- The fixed upright of a lift that raises a robot arm by 300. One a machine, 50 a year.
- Datum: top of the steel foot plate it stands on, and the centre plane.
- Front: two size 15 rails at ±75, from 294 to 894, with M4 screws every 60 from 324. They must lie in one plane and parallel.
- Also on the front: end stops at 315.5 and 892.5, M5 at ±52; the screw's bearing unit, M5 at ±41, heights 174 and 224.
- Back: a stay with four M5 at ±15 and ±45, height 579.
- Sides: a cover with M4, 29 behind the rails' face, at 644 and 864. It fits a body 200 wide.
- Behind the rails' face there is 114 of room.
- Load: 230 N m forward from the outstretched arm, which ends 1.4 m ahead. Sway at its tip should stay near 1 mm.

Sway decides this part. A rectangular tube of 200 × 50 × 6 in S235 keeps about 1.01 million mm⁴ after machining. With the carriage up, the moment acts over some 750 mm and turns the top by 230,000 × 750 / (210,000 × 1.01 × 10⁶) ≈ 0.8 mrad. That is about 1.1 mm at the arm's tip, before the stay helps. The stress is only about 6 MPa.

The tube is sawn to 898.5, so it ends level with the top of the upper stop. A sawn tube is not flat enough for rails. After the foot is welded on, a bed 1.5 deep is milled from 144 up to the top, and its holes are tapped in the same setting. One rail lies against the bed's edge; the other has 1 mm to be set true.

The remaining 4.5 mm wall gives the M4 screws a little over one diameter of thread. Two pairs of holes through front and back let screws hold the tube on the mill.

The model, in CadQuery:

```python
"""Spine. z = 0 is the floor, 146 below the top of the foot plate; the front faces -x, and the rails' face is at x = -181.
The bed for the rails and the screw's support is milled after the foot is welded on, and masked for the coat."""

import cadquery as cq

Z_DECK = 138
Z_STEP = 680
STEP_COVER_HIGH = 90
STROKE = 300
SPINE, SPINE_FACE, SPINE_WALL, RAIL_BED = (50, 200), -181, 6, (1.5, 290)  # its face is a bed, milled so deep and from this height up
SPINE_BACK = SPINE_FACE - RAIL_BED[0] + SPINE[0]
STAY_Y = (-45, -15, 15, 45)
FOOT_T = 8
RAIL_Y = 75
RAIL_HOLE_Z = range(470, 1011, 60)
RAIL_WIDE = 15
BLOCK = (24, 34, 57)
BLOCK_Z = (500, 700)
STOP_BAR = (18, 180, 12)
STOP_SCREW_Y = 52
BUFFER = 4
STOP_Z = (BLOCK_Z[0] - (BLOCK[2] + STOP_BAR[2]) / 2 - BUFFER, BLOCK_Z[1] + STROKE + (BLOCK[2] + STOP_BAR[2]) / 2 + BUFFER)
COLUMN_Z = (700, STOP_Z[1] + STOP_BAR[2] / 2)
SUPPORT_HOLES = [(y, z) for y in (41, -41) for z in (320, 370)]
COLUMN_SCREWS = [(-152, 790), (-152, 1010)]
CLEAR = {2.5: 2.9, 3: 3.4, 4: 4.5, 5: 5.5, 6: 6.6, 8: 9}

SPINE_FRONT = cq.Plane(origin=(SPINE_FACE, 0, 0), xDir=(0, -1, 0), normal=(-1, 0, 0))
SPINE_X, BED_WALL = SPINE_BACK - SPINE[0] / 2, SPINE_WALL - RAIL_BED[0]
RAIL_HOLES = [(s * RAIL_Y, z) for s in (1, -1) for z in RAIL_HOLE_Z]
STOP_HOLES = [(s * STOP_SCREW_Y, z) for z in STOP_Z for s in (1, -1)]
STAY_HOLES = [(y, Z_STEP + STEP_COVER_HIGH / 2) for y in STAY_Y]
FIXTURE_POINTS = [(0, 220), (0, 980)]  # screws through the back wall hold it on the mill; they go in through the front one


def rounded_bar(a, b, radius):
    z0 = Z_DECK + FOOT_T
    return (
        cq.Workplane("XY", origin=(SPINE_X, 0, z0))
        .rect(a, b)
        .extrude(COLUMN_Z[1] - z0)
        .edges("|Z")
        .fillet(radius)
    )


def rail_bed():
    """One rail lies against the bed's edge; the other has 1 of room, and is set true to the first. It runs out at the top."""
    edge, top = RAIL_Y + RAIL_WIDE / 2, COLUMN_Z[1] + 20
    return (
        cq.Workplane(SPINE_FRONT)
        .polyline([(-edge - 1, RAIL_BED[1]), (edge, RAIL_BED[1]), (edge, top), (-edge - 1, top)])
        .close()
        .extrude(RAIL_BED[0])
        .edges("|X")
        .fillet(11)
    )


spine = (
    rounded_bar(*SPINE, 2 * SPINE_WALL)
    .cut(rounded_bar(SPINE[0] - 2 * SPINE_WALL, SPINE[1] - 2 * SPINE_WALL, SPINE_WALL))
    .cut(rail_bed())
)

# Threads are plain at their major diameter
result = (
    spine
    .copyWorkplane(cq.Workplane(SPINE_FRONT))
    .pushPoints(RAIL_HOLES).circle(4 / 2).cutBlind(-BED_WALL)
    .pushPoints(STOP_HOLES + SUPPORT_HOLES).circle(5 / 2).cutBlind(-BED_WALL)
    .copyWorkplane(cq.Workplane(SPINE_FRONT).workplane(offset=RAIL_BED[0]))
    .pushPoints(FIXTURE_POINTS).circle(14 / 2).cutBlind(-SPINE_WALL)
    .copyWorkplane(cq.Workplane("YZ", origin=(SPINE_BACK, 0, 0)))
    .pushPoints(FIXTURE_POINTS).circle(CLEAR[6] / 2).cutBlind(-SPINE_WALL)
    .pushPoints(STAY_HOLES).circle(5 / 2).cutBlind(-SPINE_WALL)
    .copyWorkplane(cq.Workplane("XZ"))
    .pushPoints(COLUMN_SCREWS).circle(4 / 2).cutBlind(SPINE[1] / 2, both=True)
)
```
